**Background:** This plate closes the release cylinder at a spindle's upper end and carries most of its connections.

**Requirements** (from the centre of the joint with the cylinder block)
- Block: 160 mm square with 11 mm chamfers at its two −y corners, 85 H8 bore, eight M5 holes at radius 70.5 mm and at 20, 70, 100, 160, 200, 250, 290 and 330° from +x, two of them under the boxes below. O-rings in its face seal the water and air ways.
- Piston: rests 8 mm inside the bore. Air at 6 bar acts on 5,294 mm².
- Rod: 21.94 mm, slides 12 mm, sealed and in line with the bore.
- Return spring: 37 mm outside, stands in the joint's plane. A cap with three M3 screws at radius 26.2 mm covers it.
- Water: G1/4 fittings over 6 mm ways at (±43, −63).
- Air: G1/8 fittings for ways at (0, −48.5), (0, −71) and (−70, 0).
- Wires: from 11 mm holes at (−33, 48) and (58, 0) into boxes of 80 x 50 mm at (−44, 55) and 43 x 81 mm at (56, 14.5).
- Earth connection; IP54; 400 a year.

One plate serves as cylinder head and connection panel. I mill it from 6061 plate. Beside the spigot it stays 18 mm thick, which holds the full G1/4 threads with the 6 mm ways below them.

An 84.94 mm spigot reaches 8 mm into the bore. It centres the plate, carries the bore's O-ring and stops the piston. The rod's 22 H7 hole runs through it and is turned in the same chucking, so that rod and cylinder stay in line.

The spring stands in a 39 mm pocket that goes down to the joint's plane, with the spigot as its floor.

Air lifts the plate with 5,294 × 0.6 = 3.2 kN, or 0.4 kN for each of the eight M5 screws. Their heads sit in counterbores 6 mm deep, because boxes lie flat over two of them.

Wire openings of 32 and 24 mm are wider than the block's holes and lie where each box can cover them. Tapped holes take the boxes, the cap and an earth stud. The M6 earth bolt's hole is tapped too, right through, as the block behind it leaves no room for a nut. The model shows it at the thread's outside diameter of 6 mm; it is drilled 5 mm.

The model, in CadQuery:

```python
"""Rear plate."""

from math import cos, radians, sin, tan
import cadquery as cq


def polar(r, *angles):
    return [(r * cos(radians(a)), r * sin(radians(a))) for a in angles]


def corners(w, h, at=(0, 0)):
    return [(at[0] + i * w / 2, at[1] + j * h / 2) for i, j in ((1, 1), (-1, 1), (-1, -1), (1, -1))]


def shifted(places, by):
    return [(x + by[0], y + by[1]) for x, y in places]


class Thread:
    def __init__(self, d, pitch, core, depth):
        self.d, self.pitch, self.core, self.depth = d, pitch, core, depth


class Case:
    def __init__(self, at, way, screws):
        self.at, self.way, self.screws = at, way, screws  # way: (diameter, place) for the wires


M3 = Thread(3, 0.5, 2.5, 7.5)
M4 = Thread(4, 0.7, 3.3, 10)
M6 = Thread(6, 1, 5, 14)
G18, G14 = Thread(9.73, 0.907, 8.8, 8.5), Thread(13.16, 1.337, 11.8, 12.5)  # ISO 228
DRILL_POINT = 140
CLEAR = {3: 3.4, 4: 4.5, 5: 5.5, 6: 6.6, 8: 9}
COUNTERBORE = {3: 6, 4: 8, 5: 10, 6: 11, 8: 15}
SLIDE_FIT = 0.06
SIDE = 160
CORNER = 11
DRAW_STROKE = 8
HOUSING_Z = 96
HOUSING_LENGTH = 218
WATER, VALVE_PORT, AIR_PORTS = [(-43, -63), (43, -63)], (-70, 0), [(0, -46.5), (0, -69)]
RETURN_WAY, PURGE_WAY = shifted(AIR_PORTS, (0, -2))
WATER_D = 6
AIR_D = 4
RELEASE_D = 5
BLOCK_Z = HOUSING_Z + HOUSING_LENGTH
BLOCK_LENGTH = 126
WEB_Z = 394
WEB = 10
PISTON_D = 85
PISTON_HUB = 16
ROD_D = 22
ROD_GAP = 4
ROD_GROOVE = 26.4
STROKE = DRAW_STROKE + ROD_GAP
PISTON_Z = (WEB_Z - 1 - PISTON_HUB, WEB_Z + WEB + STROKE)
RETURN_ROOM = 39
PLATE_Z, PLATE, PLATE_SINK = BLOCK_Z + BLOCK_LENGTH, 18, 6
PLATE_SPIGOT = PLATE_Z - PISTON_Z[1] - PISTON_HUB
HEAD_SEALS = -4.5
PLATE_SCREWS = polar(70.5, 20, 70, 100, 160, 200, 250, 290, 330)
EARTH_BOLT = (2.5, 72)
CAP_SCREWS = polar(26.2, 77, 197, 317)
POWER = Case((-44, 55), (32, (9.5, 0)), [(-28, 12), (32, 0), (-7, 17), (-7, -17)])
SIGNAL = Case((56, 14.5), (24, (0, -10)), corners(20, 58))
BOX_SCREWS = shifted(POWER.screws, POWER.at) + shifted(SIGNAL.screws, SIGNAL.at)
EARTH_AT = (-70.5, 47)


def turned(*outline):
    """Revolves an outline of (diameter, z) corners."""
    return (
        cq.Workplane("XZ")
        .polyline([(d / 2, z) for d, z in outline])
        .close()
        .revolve(360, (0, 0), (0, 1))
    )


def tapped(thread, at):
    """Threaded holes from the plate's top that end in a drill's point."""
    depth = thread.depth + 2 * thread.pitch
    tip = depth + thread.core / 2 / tan(radians(DRILL_POINT / 2))
    tool = turned(
        (0, 0),
        (0, -tip),
        (thread.core, -depth),
        (thread.core, -thread.depth),
        (thread.d, -thread.depth),
        (thread.d, 0),
    ).val()
    return (
        cq.Workplane("XY", origin=(0, 0, PLATE))
        .pushPoints(at)
        .eachpoint(lambda loc: tool.moved(loc), True)
    )


# the cylinder's head
HEAD_D = PISTON_D - SLIDE_FIT
head = turned(
    (ROD_D, -PLATE_SPIGOT),
    (HEAD_D - 2 * 0.5, -PLATE_SPIGOT),
    (HEAD_D, -PLATE_SPIGOT + 0.5),
    (HEAD_D, HEAD_SEALS - 4 / 2),
    (80.2, HEAD_SEALS - 4 / 2),
    (80.2, HEAD_SEALS + 4 / 2),
    (HEAD_D, HEAD_SEALS + 4 / 2),
    (HEAD_D, 0),
    (ROD_D, 0),
    (ROD_D, HEAD_SEALS + 3.4 / 2),
    (ROD_GROOVE, HEAD_SEALS + 3.4 / 2),
    (ROD_GROOVE, HEAD_SEALS - 3.4 / 2),
    (ROD_D, HEAD_SEALS - 3.4 / 2),
)

plate = (
    cq.Workplane("XY")
    .rect(SIDE, SIDE)
    .extrude(PLATE)
    .edges("|Z and <Y")
    .chamfer(CORNER)
    .faces(">Z")
    .workplane(origin=(0, 0, PLATE))
    .hole(RETURN_ROOM)
    .union(head)
    .pushPoints(PLATE_SCREWS)
    .cboreHole(CLEAR[5], COUNTERBORE[5], PLATE_SINK)
    .cut(tapped(G14, WATER))
    .cut(tapped(G18, AIR_PORTS + [VALVE_PORT]))
    .pushPoints(WATER)
    .hole(WATER_D)
    .pushPoints([RETURN_WAY, PURGE_WAY])
    .hole(AIR_D)
    .pushPoints([VALVE_PORT])
    .hole(RELEASE_D)
    .cut(tapped(M3, CAP_SCREWS))
    .pushPoints([EARTH_BOLT])
    .hole(M6.d)  # tapped right through, drawn at the thread's outside diameter
)
for case in (POWER, SIGNAL):
    d, place = case.way
    plate = plate.pushPoints(shifted([place], case.at)).hole(d)
plate = plate.cut(tapped(M4, BOX_SCREWS + [EARTH_AT]))

result = plate
```
